Rain and jets (IP66) must stay out of a floodlight whose front pane is removable for battery changes.

- The housing has a groove round the opening: centreline 163 x 185 mm, corner radius 7.5, 3.7 wide at the mouth, 3.2 at the floor, 2.7 deep.
- The pane, 3 mm toughened glass, comes to rest with its back 3.4 mm above the groove's floor.
- Only four clips hold the pane, at 81.5 mm either side of the centre and 64 above and below it. The top and bottom edges have none.
- To keep the pane from bowing off the seal, the push on each clip should stay near 50 N or less.
- Sun, frost and years of standing compression.

The yearly need is 60,000, one for each lamp.

With clips only on the long sides, a stiff seal would lift the pane between them, so softness decides the material: closed-cell silicone sponge, which also stands sun and frost.

The ring is 3.2 wide, to fit the groove's floor, and 5.5 high. The pane squeezes it by 2.1 mm, or 38%, within the 25 to 40% that suits sponge. At about 80 kPa the 683 mm ring pushes 175 N, or 44 N a clip. The middle of the top edge should keep about 32%; that and the jets are to be tested.

It is compression moulded as a closed ring, so there is no joint to leak. The mould parts on the flanks, which keeps flash off the foot and crest where it seals. The edges are rounded by 0.8 mm, so the foot clears the curved corners of the groove.

CAD program (CadQuery, mm):

```python
"""Seal."""

import cadquery as cq

WIDTH = 192
HEIGHT = 214
CORNER = 22
ROOT_R = 0.8
SEAL_INSET = 14.5
SEAL_W, SEAL_HEIGHT = 3.2, 5.5


def contour(inset):
    return (
        cq.Workplane("XY")
        .rect(WIDTH - 2 * inset, HEIGHT - 2 * inset)
        .extrude(SEAL_HEIGHT)
        .edges("|Z")
        .fillet(CORNER - inset)
    )


result = (
    contour(SEAL_INSET - SEAL_W / 2)
    .cut(contour(SEAL_INSET + SEAL_W / 2))
    .faces("|Z")
    .edges()
    .fillet(ROOT_R)
)
```
